Behind the front apron of a tugger AGV, three spring-loaded plungers keep the bumper's cords tight, and this part holds their guide bushes. It hangs from the underside of a 4.76 mm steel floor plate, with its front face 42 mm behind the apron's. The bushes are 10 mm outside and 10 mm long with a 14 mm flange. They must line up with cord guides at 0 and ±121 mm from the centre line, 20.75 mm below the floor plate's underside. Each spring pushes on its bush with about 12 N. The bumper's clamps leave 396 mm of width. The place is dry but dusty, and 200 are needed a year.

Three bushes in one line suggest one plate, not three brackets: their spacing then comes from a single cut. The forces are small, so I use the floor's own 4.76 mm S235, laser cut, tumbled and welded on. The bar is 300 mm long, which leaves 29 mm of metal outside each outer bush centre and stays clear of the clamps. It is 37.5 mm high, and its lower corners are rounded to 5 mm.

Two 20 mm tabs pass up through the floor plate and set the bar's place before welding. They stand at ±60 mm, almost midway between the bores, so the weld heat stays as far from them as it can. A laser-cut hole is too rough for a pressed bush, so the three holes are reamed to 10 mm.

The model, in FreeCAD:

```python
"""Plunger bar, drawn flat: x runs across the vehicle, y is the height above the ground, and the rear face lies on z = 0."""

import FreeCAD as App
import Part
from FreeCAD import Vector

T_FRAME = 4.76
T_PAD = 9.53
TAB = 20
CASTER_H = 108
FLOOR_Z = CASTER_H + T_PAD  # underside of the nose floor
LEDGE = FLOOR_Z + T_FRAME
CORD_X = (-121, 0, 121)
SWITCH_T = 17.5
SWITCH_SPACER = 12
CORD_Z = FLOOR_Z - SWITCH_SPACER - SWITCH_T / 2
BUSH_D = 10
BAR_HALF = 150
BAR_Z = 80
BAR_TABS = (-60, 60)


def block(x0, x1, y0, y1, z0, z1):
    return Part.makeBox(x1 - x0, y1 - y0, z1 - z0, Vector(x0, y0, z0))


bar = block(-BAR_HALF, BAR_HALF, BAR_Z, FLOOR_Z, 0, T_FRAME)
corners = [
    e for e in bar.Edges
    if abs(e.CenterOfMass.y - BAR_Z) < 1e-6 and abs(e.BoundBox.ZLength - T_FRAME) < 1e-3
]
bar = bar.makeFillet(5, corners)

tabs = [block(x - TAB / 2, x + TAB / 2, FLOOR_Z, LEDGE, 0, T_FRAME) for x in BAR_TABS]
bar = bar.multiFuse(tabs).removeSplitter()

for x in CORD_X:
    bar = bar.cut(Part.makeCylinder(BUSH_D / 2, T_FRAME, Vector(x, CORD_Z, 0)))

result = bar
Part.show(result)
```
